Fixed part of a small outrunner motor that drives a quadcopter's propeller. Heights are from the arm's top face, on which it sits.

- Two 4 x 9 x 4 mm ball bearings: the lower from 0.3 to 4.3, the upper from 7 to 11.
- Wound stator with a 10.64 mm bore, its core from 5 to 10; the coils hang down to 3.9.
- A 27.9 mm bell turns round the stator, its lower edge at 3.8.
- Four M3 screws come up through the arm and enter 3 mm, at 45 degrees to the arm: two opposite at 8 mm radius, two at 9.5 mm.
- Three winding tails drop at 9.2 mm radius on the arm's inboard side, 4.8 mm wide together. Their wires leave along the arm and stand 2 mm high.
- Thrust: 10 N upward from the lower bearing. Torque: 0.11 N m from the stator.
- The windings need cooling air. Dusty use.
- 8,000 a year.

Bearing alignment decides how the bell runs, so this is a turned part with both seats on one axis, in 6061-T6. The seats are 8.99 mm, a light press on the 9 mm rings. Between them a land of 8 mm bore and 2.7 mm length stops both rings, and the lower one pushes its 10 N of thrust into it.

The tube is 10.6 mm outside, leaving 0.8 mm of wall and a thin glue gap to the stator. A 12 mm shoulder sets the core at 5 mm.

The flange is 26.5 mm across and 3.2 mm thick. That is enough thread for 3 mm of screw without reaching the coils, and leaves 0.6 mm under the turning bell.

Milling then cuts 2.1 mm deep channels between four feet, which just clear the wires. Four windows of 7.2 x 4.6 mm let the tails down and air up. The base is anodised.

CAD program (OpenSCAD, mm):

```openscad
// Motor base.

$fn = 96;
eps = 0.01;

MOUNT = [16, 19];  // standard cross of four M3
MOUNT_HOLES = [for (i = [0:3]) let (a = 45 + 90 * i) MOUNT[i % 2] / 2 * [cos(a), sin(a)]];
BASE_D = 26.5;
BASE_T = 3.2;
FOOT_W = 6.4;
FOOT_H = 2.1;
FOOT_R = 2.6;
BASE_WINDOW = [9.2, 7.2, 4.6];  // radius, length, width
BEARING_D = 9;
BEARING_W = 4;
BEARING_SEAT = BEARING_D - 0.01;  // N7, with retaining compound for when the base is hot
TUBE_D = 10.6;
TUBE_H = 11;
LAND_D = 8;
SHOULDER_D = 12;
LEAD_IN = 0.3;
WASHER_T = 0.3;
STATOR_Z = 5;

// The opening between two feet, toward +x.
module foot_gap() {
    apex = FOOT_W / sqrt(2);
    offset(r = FOOT_R) offset(delta = -FOOT_R)
        polygon([[apex, 0], [apex + 16, -16], [apex + 16, 16]]);
}

module window() {
    radius = BASE_WINDOW[0];
    length = BASE_WINDOW[1];
    width = BASE_WINDOW[2];
    hull()
        for (side = [-1, 1])
            translate([radius, side * (length - width) / 2])
                circle(d = width);
}

seat = BEARING_SEAT / 2;
land = LAND_D / 2;
low = WASHER_T + BEARING_W;

difference() {
    // Half section (radius, z)
    rotate_extrude()
        polygon([
            [seat + LEAD_IN, 0], [BASE_D / 2, 0], [BASE_D / 2, BASE_T],
            [SHOULDER_D / 2, BASE_T], [SHOULDER_D / 2, STATOR_Z], [TUBE_D / 2, STATOR_Z],
            [TUBE_D / 2, TUBE_H - 0.2], [TUBE_D / 2 - 0.2, TUBE_H],
            [seat + LEAD_IN, TUBE_H], [seat, TUBE_H - LEAD_IN], [seat, TUBE_H - BEARING_W],
            [land, TUBE_H - BEARING_W], [land, low], [seat, low], [seat, LEAD_IN]
        ]);

    for (angle = [0:90:270])
        rotate([0, 0, angle]) {
            translate([0, 0, -FOOT_H])
                linear_extrude(height = 2 * FOOT_H)
                    foot_gap();
            translate([0, 0, -eps])
                linear_extrude(height = BASE_T + 2 * eps)
                    window();
        }

    for (p = MOUNT_HOLES)
        translate([p[0], p[1], -eps])
            cylinder(r = 1.5, h = BASE_T + 2 * eps);  // M3
}
```
